The hot pan of a candy floss machine needs a cover that guests see in the middle of the bowl; 1,000 are built a year. Heights run down from the cover's top. A spinning dish dips 10 mm into the cover's middle, its edge, 111 mm across, runs 3 mm above, and the heater must shine up at it freely from a pan 112 mm wide inside. The pan's 122 mm rim lies 1.6 mm down. A flat plate 44.5 mm down carries the cover, with M3 screws at 77.8 mm radius at 30°, 150° and 270°, and an earth screw at 76 mm radius at 90°. The bowl's opening round it is 142 mm across, its floor 36 mm down. A fan blows cooling air up between pan and cover; it needs 10 cm² of outlet above the bowl's floor.

A 114 mm opening leaves the whole 112 mm pan free to shine on the dish, while the ring round it still laps the pan's rim. From there the cover slopes out to a wall 137 mm across. That gives the cooling air about 11 mm beside the pan and leaves 2.6 mm to the bowl.

At the foot a flange, 174 mm across, lies on the plate and takes the three fixing screws and the earth screw.

The air leaves through 24 holes of 8 mm, 24 x 50 mm² = 12 cm². They sit 15 mm below the top, well above the bowl's floor, so spilt sugar does not run into them.

Stepped and round, the shape suits spinning from 0.8 mm aluminium, which needs only a former at this volume. The holes are drilled in a jig. The outside is polished, as it is in full view.

The model, in CadQuery:

```python
"""Heater collar. Its top ring lies on z = 0; it is fitted upside down."""

import math

import cadquery as cq

TUB_FLOOR = 82.5
M3_CLEAR = 3.4
COLLAR_EARTH = (0, 76)
LOCK_R = 77.5
LOCK_ANGLES = (35, 155, 275)
TAB_SCREW = 7
SHIELD_T = 1
SHIELD_LIFT = 5
SHIELD_Z = TUB_FLOOR + SHIELD_LIFT
CUP_T = 0.8
COLLAR_TOP, COLLAR_OPEN_R, COLLAR_TOP_R, COLLAR_R, COLLAR_SLOPE_H, COLLAR_FLANGE_R = 133, 57, 63, 68, 8, 87
COLLAR_VENTS, COLLAR_VENT_D, COLLAR_VENT_DROP = 24, 8, 15  # the fan's air leaves here
Z = cq.Vector(0, 0, 1)


def turned(point, angle):
    (x, y), a = point, math.radians(angle)
    return x * math.cos(a) - y * math.sin(a), x * math.sin(a) + y * math.cos(a)


def folded(points, t, r=None):
    """Section of sheet t thick along its middle line, bent to the inner radius r."""
    points, r = [cq.Vector(*p) for p in points], r or t
    lefts = [Z.cross(b - a).normalized() for a, b in zip(points, points[1:])]
    mitres = [(a + b) * (t / 2 / (1 + a.dot(b))) for a, b in zip(lefts[:1] + lefts, lefts + lefts[-1:])]
    outline = [p + m for p, m in zip(points, mitres)] + [p - m for p, m in zip(points, mitres)][::-1]
    section = cq.Sketch().polygon([p.toTuple() for p in outline + outline[:1]])
    for p, m, a, b in zip(points[1:], mitres[1:], lefts, lefts[1:]):
        inward = m if a.cross(b).z > 0 else m * -1
        for corner, radius in ((p + inward, r), (p - inward, r + t)):
            section = section.reset().vertices(cq.selectors.NearestToPointSelector(corner.toTuple())).fillet(radius)
    return section.reset()


LOCK_SCREWS = [turned((LOCK_R, -TAB_SCREW), a) for a in LOCK_ANGLES]
COLLAR_H = COLLAR_TOP - SHIELD_Z - SHIELD_T
COLLAR_LINE = [(COLLAR_OPEN_R, CUP_T / 2), (COLLAR_TOP_R, CUP_T / 2), (COLLAR_R, COLLAR_SLOPE_H), (COLLAR_R, COLLAR_H - CUP_T / 2), (COLLAR_FLANGE_R, COLLAR_H - CUP_T / 2)]
SPIN_ROUND = 2
COLLAR_HOLES = [(-x, y) for x, y in (*LOCK_SCREWS, COLLAR_EARTH)]

collar = (
    cq.Workplane("XZ")
    .placeSketch(folded(COLLAR_LINE, CUP_T, SPIN_ROUND))
    .revolve(360, (0, 0, 0), (0, 1, 0))
)
collar = collar.cut(cq.Workplane("XY").pushPoints(COLLAR_HOLES).circle(M3_CLEAR / 2).extrude(100, both=True))

vent = (
    cq.Workplane("YZ", origin=(COLLAR_R, 0, COLLAR_VENT_DROP))
    .circle(COLLAR_VENT_D / 2)
    .extrude(2, both=True)
)
for k in range(COLLAR_VENTS):
    collar = collar.cut(vent.rotate((0, 0, 0), (0, 0, 1), k * 360 / COLLAR_VENTS))

result = collar
```
